This is the main shell of a 230 V heater controller that hangs from an upright bracket indoors; 400 are needed a year. Measure x from mid-length, y from the bracket, z from the underside, in mm. Separate ends close it at x = ±200, and covers lie at z = 130 on M4 threads at x = -187, 12, 24 and 191, y = 9 and 251. M8 bolts at x = -161 and 143, z = 17 and 113 each pull up to 720 N. A chassis rests on M4 supports at x = 0 and ±170, y = 32 and 148. The wall at y = 260 takes a cooler (M4 screws on 120 x 84, centred on x = -70, z = 65) whose relays, 105 x 60 together, pass through; two 45 square controllers at x = 96 and 160, z = 95; and 16 mm sockets, flat 7 from centre towards -x, at (x, z) = (-175, 65), (35, 65), (84, 35), (128, 35) and (172, 35).

One sheet can form both walls, the floor and the ledges for the covers, so the shell itself has no welded seam. I use 1.5 mm DC01, laser cut and bent four times at one inside radius of 1.5 mm, then powder coated. The section is 260 mm wide and 130 mm high, which lets the bending punch in between the walls.

The top flanges are 18 mm deep. Their 5.4 mm holes for M4 clinch nuts lie 9 mm from the outside, 3.3 mm clear of the bend. The floor has 7.1 mm holes for pressed standoffs.

The relay opening is 112 x 68 mm, which leaves 3.5 mm or more round the relays and keeps metal for the cooler's screws. Controller openings are 45.4 mm square. Socket holes are 16.2 mm with a flat, so the sockets cannot turn when their nuts are tightened. The bolt holes are 9 mm; the pull needs spreading by a plate behind the wall.

The model, in build123d:

```python
"""Body."""

from build123d import *

LENGTH, HEIGHT = 400, 130
DEPTH = 260  # leaves 100 mm for a driver between the rail devices and the relays' screws
SHEET, BEND_R = 1.5, 1.5
EDGE = SHEET + BEND_R  # covers and end plate stop where the bends begin
FLANGE = 18
END_X = LENGTH / 2
MID_Y = DEPTH / 2
MID_Z = HEIGHT / 2
SPLIT_X = 18
INSET, SPLIT_INSET = 9, 6  # screws from the case's edges and from the split
SERVICE_SCREWS_X, SWITCH_SCREWS_X = (-187, SPLIT_X - SPLIT_INSET), (SPLIT_X + SPLIT_INSET, END_X - INSET)
BOLT_X, BOLT_GRID = -9, (304, 96, 2, 2)  # 4 x M8 for the machine's bracket, up to 6 thick
CLEAR = {3: 3.4, 4: 4.5, 8: 9}
CLINCH = {3: (4.2, 6.3, 1.5), 4: (5.4, 7.9, 2)}  # hole, body, height
STANDOFF_D = 7.1
PLATE_GRID = (170, 116, 3, 2)
ZONES = {1: -1, 2: 1}  # to the left and to the right
RAIL_Y = 90
SINK_X = -70
SINK_GRID = (120, 84, 2, 2)
RELAY_WINDOW = (112, 68, 3)
CONTROL_X, CONTROL_Z, CONTROL_OFFSET = 128, 95, 32
CONTROL_CUT = 45.4
SOCKET_D = 16
SOCKET_FLAT = 7
SOCKET_PLAY = 0.1
HEATER_OFFSET, SENSOR_OFFSET, SIGNAL_Z = 105, 44, 35  # 25 mm for fingers round each coupling nut
SOCKET_SPOTS = {**{f"Heater socket-{n}": (SINK_X + side * HEATER_OFFSET, MID_Z) for n, side in ZONES.items()},
                **{f"Sensor socket-{n}": (CONTROL_X + side * SENSOR_OFFSET, SIGNAL_Z) for n, side in ZONES.items()},
                "Host socket-1": (CONTROL_X, SIGNAL_Z)}


def cover_screws(xs):
    return [(x, y) for x in xs for y in (INSET, DEPTH - INSET)]


def socket_section(play=0):
    with BuildSketch() as section:
        Circle(SOCKET_D / 2 + play)
        split(bisect_by=Plane.YZ.offset(-SOCKET_FLAT - play))
    return section.sketch


# The ends stay square where the welds are dressed round
socket_hole = socket_section(SOCKET_PLAY)
with BuildPart() as body:
    with BuildSketch(Plane.YZ):
        with Locations((MID_Y, MID_Z)):
            RectangleRounded(DEPTH, HEIGHT, EDGE)
            RectangleRounded(DEPTH - 2 * SHEET, HEIGHT - 2 * SHEET, BEND_R, mode=Mode.SUBTRACT)
        with Locations((MID_Y, HEIGHT)):
            Rectangle(DEPTH - 2 * FLANGE, 2 * EDGE, mode=Mode.SUBTRACT)
    extrude(amount=END_X, both=True)
    with BuildSketch(Plane.XZ):
        with Locations((BOLT_X, MID_Z)), GridLocations(*BOLT_GRID):
            Circle(CLEAR[8] / 2)
    extrude(amount=-SHEET, mode=Mode.SUBTRACT)
    with BuildSketch(Plane.XY.offset(HEIGHT)):
        with Locations(cover_screws(SERVICE_SCREWS_X + SWITCH_SCREWS_X)):
            Circle(CLINCH[4][0] / 2)
    extrude(amount=-SHEET, mode=Mode.SUBTRACT)
    with BuildSketch():  # for the standoffs
        with Locations((0, RAIL_Y)), GridLocations(*PLATE_GRID):
            Circle(STANDOFF_D / 2)
    extrude(amount=SHEET, mode=Mode.SUBTRACT)
    with BuildSketch(Plane.XZ.offset(-DEPTH)):  # openings for relays, controllers and sockets
        with Locations((SINK_X, MID_Z)):
            RectangleRounded(*RELAY_WINDOW)
            with GridLocations(*SINK_GRID):
                Circle(CLEAR[4] / 2)
        with Locations((CONTROL_X, CONTROL_Z)), GridLocations(2 * CONTROL_OFFSET, 0, 2, 1):
            RectangleRounded(CONTROL_CUT, CONTROL_CUT, 0.5)
        with Locations(*SOCKET_SPOTS.values()):
            add(socket_hole)
    extrude(amount=SHEET, mode=Mode.SUBTRACT)

result = body.part
```
